A servo turns a robot's hand, or its head, through this hub, which runs in two bearings of 30 mm bore with 33 mm inner rings, 8.5 to 12.5 mm and 17 to 21 mm below the output face, inside a housing of 39 mm bore above them. A spring washer, 1.1 mm high when free and 0.8 mm as fitted, must push the lower inner ring upward with 55 N; the servo's 20 mm horn has its face 23.5 mm down with four M3 threads on a 14 mm circle, and the hand or neck bracket has four holes for M3 on 32 mm, the hand also a 25.7 mm spigot 2 mm long. A lead of three loose cores, each 1.4 mm thick, must pass from beside the horn to the middle of the output; torque peaks at 4 N m, hands are exchanged in service, and 90 are needed a year.

The lead decides the form: a cup, open to the output with a 26 mm bore, and a floor at the servo's end. A slot through the floor, 11.4 mm off the axis, lets the lead in beside the horn. It is 3 mm wide and 5 mm long, its length square to the radius, and the cores lie in it side by side, over 3 x 1.4 = 4.2 mm. A 3 mm hole would be too small: three 1.4 mm cores together fill a circle of 1.4 x 2.155 = 3.02 mm. The same bore takes the hand's spigot and gives a key access to the horn's four screws.

It is turned from 7075 bar. That alloy is harder than 6061, which suits four M3 threads that are undone whenever a hand is exchanged. They sit in a 38 mm collar with a 6 mm wall.

Under the collar a 33 mm step touches only the upper bearing's inner ring. The journal is 29.99 mm. A circlip groove runs from 21.7 to 23.3 mm down, and lies round the solid floor, so it does not weaken the 2 mm wall. The washer presses the 1.5 mm circlip against the lower side of the 1.6 mm groove, so the circlip's upper face lies 21.8 mm down, and the washer sits 0.8 mm high and pushes with its 55 N. If the groove started at 21.8 mm, just where the compressed washer ends, the washer would sit 0.9 mm high and push with only 55 x 0.2 / 0.3 = 37 N. A recess of 20.05 mm, 1.5 mm deep, centres the horn.

CAD program (FreeCAD, mm):

```python
"""Wrist hub."""

import math

import FreeCAD as App
import Part
from FreeCAD import Vector

Z = Vector(0, 0, 1)
PITCH = {2: 0.4, 2.5: 0.45, 3: 0.5, 4: 0.7, 5: 0.8, 6: 1, 8: 1.25, 12: 1.75, 16: 2}
TAP_DRILL = {2: 1.6, 2.5: 2.05, 3: 2.5, 4: 3.3, 5: 4.2, 6: 5, 8: 6.8, 12: 10.2}
CLEARANCE = {2: 2.4, 2.2: 2.6, 2.5: 2.9, 2.9: 3.4, 3: 3.4, 4: 4.5, 5: 5.5, 6: 6.6, 8: 9}
EDGE = 0.3  # lead-in chamfer
WRIST_WASHER = (30.4, 34, 0.3, 0.8, 1.1)
HORN_PCD = 14
HORN_SEAT = (20.05, 1.5)
WRIST_BEARING_ZS = (-12.5, -21)
WRIST_OUT_PCD = 32
WRIST_CABLE_R = 11.4
WRIST_CABLE_SLOT = (5, 3)  # length, square to the radius, and width: three cores lie in it side by side
WRIST_CLIP_Z = WRIST_BEARING_ZS[1] - WRIST_WASHER[3]  # the circlip's upper face; the washer holds it on the lower side of its groove
WRIST_FLOOR = -19.5
WRIST_END = -25
CIRCLIP = (28.6, 1.5, 3.5, 5)  # DIN 471 30: groove, thickness, width at its back and over its lugs
WRIST_HUB = [(38, 0), (33, -8), (29.99, -8.5), (CIRCLIP[0], WRIST_CLIP_Z + 0.1), (29.99, WRIST_CLIP_Z - CIRCLIP[1]), (0, WRIST_END)], [(26, 0), (6.05, WRIST_FLOOR), (0, WRIST_END)]


def rod(d, start, way, length):
    return Part.makeCylinder(d / 2, length, start, way)


def polar(r, angle, z=0):
    return Vector(r * math.cos(math.radians(angle)), r * math.sin(math.radians(angle)), z)


def circle_of(count, d, z, first=0):
    return [polar(d / 2, first + 360 * k / count, z) for k in range(count)]


def stepped(steps, inside=False):
    """The corners (r, z) down one side of a turned piece, with a lead-in on each outer corner."""
    lean, corners = (EDGE if inside else -EDGE), []
    sizes = [d for d, _ in steps[:-1]]
    for k, ((d, top), (_, bottom)) in enumerate(zip(steps, steps[1:])):
        groove = lambda j: 0 <= 2 * j - k < len(sizes) and sizes[2 * j - k] == d and steps[j][1] - steps[j + 1][1] < 2  # a circlip's, whose edges stay sharp
        free = [not 0 <= j < len(sizes) or ((sizes[j] - d) / lean > 5 and not groove(j)) for j in (k - 1, k + 1)]
        corners += [(d / 2 + lean, top), (d / 2, top - EDGE)] if free[0] else [(d / 2, top)]
        corners += [(d / 2, bottom + EDGE), (d / 2 + lean, bottom)] if free[1] else [(d / 2, bottom)]
    return corners


def section(outside, inside):
    points = [Vector(r, 0, z) for r, z in stepped(outside) + stepped(inside, True)[::-1]]
    return Part.Face(Part.makePolygon(points + points[:1]))


def tapped(size, spots, way, engaged):
    tap = round(engaged + 1.5 * PITCH[size] + 0.1, 1)
    depth = round(tap + 1.5 * PITCH[size] + 0.1, 1)
    return spots, way, [(TAP_DRILL[size], depth), (size, tap)]


def clear(size, spots, way, thick):
    return spots, way, [(CLEARANCE[size], thick)]


def drill(part, *groups):
    """Cuts groups of holes in the part."""
    for spots, way, bores in groups:
        for spot in spots:
            for d, depth in bores:
                part = part.cut(rod(d, spot, way, depth))
    return part


WRIST_HUB_HOLES = dict(output=tapped(3, circle_of(4, WRIST_OUT_PCD, 0, 45), -Z, 5), horn=clear(3, circle_of(4, HORN_PCD, WRIST_END, 45), Z, WRIST_FLOOR - WRIST_END))

hub = section(*WRIST_HUB).revolve(Vector(0, 0, 0), Z, 360)
hub = hub.cut(rod(HORN_SEAT[0], Vector(0, 0, WRIST_END), Z, HORN_SEAT[1]))

# the lead's way in
length, width = WRIST_CABLE_SLOT
r = width / 2
h = length / 2 - r
a = Vector(-WRIST_CABLE_R + r, -h, WRIST_END)
b = Vector(-WRIST_CABLE_R + r, h, WRIST_END)
c = Vector(-WRIST_CABLE_R - r, h, WRIST_END)
d = Vector(-WRIST_CABLE_R - r, -h, WRIST_END)
slot = Part.Wire([
    Part.LineSegment(a, b).toShape(),
    Part.Arc(b, Vector(-WRIST_CABLE_R, length / 2, WRIST_END), c).toShape(),
    Part.LineSegment(c, d).toShape(),
    Part.Arc(d, Vector(-WRIST_CABLE_R, -length / 2, WRIST_END), a).toShape(),
])
hub = hub.cut(Part.Face(slot).extrude(Vector(0, 0, WRIST_FLOOR - WRIST_END)))

hub = drill(hub, *WRIST_HUB_HOLES.values())

result = hub.removeSplitter()
Part.show(result)
```
